- Frames the quartz disc that closes a vacuum barrel, and holds it to a flat carrier.
- Datum: the disc's axis, and the carrier's front face as z 0.
- From z 0 the ring encloses a PTFE ring of 0.5 mm, the disc of 270 × 16 (2.0 kg) and a silicone cushion of 1 mm. The cushion should be squeezed by about 0.2.
- The carrier, 2 mm thick, is held by four M3 × 8 screws on radius 141, at 45° to the horizontal.
- Springs press the carrier toward the barrel with 25 N in all; the ring passes this to the disc. The vacuum load does not go through it.
- A window of 180 × 158 looks through the disc and must stay clear.
- Room: spring studs with 16 mm heads on radius 166; height up to 21.5.
- The barrel reaches about 140 °C. Quantity 100 a year.

Quartz must not be gripped by metal, so the ring only surrounds the disc and presses on it through the cushion. It is turned from 6061-T6 aluminium, which is light on a moving lid.

The bore is 272, which leaves 1 mm all round the disc. A lip 3.2 thick reaches in to 256 and overlaps the disc's edge by 7 mm. The window's diagonal is 240, so the lip stays out of view.

Below the lip the ring is 17.3 deep. The stack is 17.5, so the cushion gives the 0.2 and the disc cannot rattle. Overall height is 20.5, within the 21.5 available.

The outside is 292. That makes the wall 10 mm, with the M3 threads in its middle and 3.5 mm of metal on either side. They are drilled 10 deep and tapped 8, and the screws use 6.

The part in CadQuery (millimetres):

```python
"""Lid ring."""

import cadquery as cq

RING_D, RING_BORE, RING_LIP_D, RING_H, RING_LIP, RING_SCREW_R = 292, 272, 256, 20.5, 3.2, 141

result = (
    cq.Workplane("XY")
    .circle(RING_D / 2)
    .circle(RING_LIP_D / 2)
    .extrude(RING_H)
    .faces("<Z")
    .workplane(origin=(0, 0, 0))
    .hole(RING_BORE, RING_H - RING_LIP)
    .faces("<Z")
    .workplane(origin=(0, 0, 0))
    .polarArray(RING_SCREW_R, 45, 360, 4)
    .hole(3, 8)
    .faces("<Z")
    .workplane(origin=(0, 0, 0))
    .polarArray(RING_SCREW_R, 45, 360, 4)
    .hole(3 - 0.5, 10)
)
```
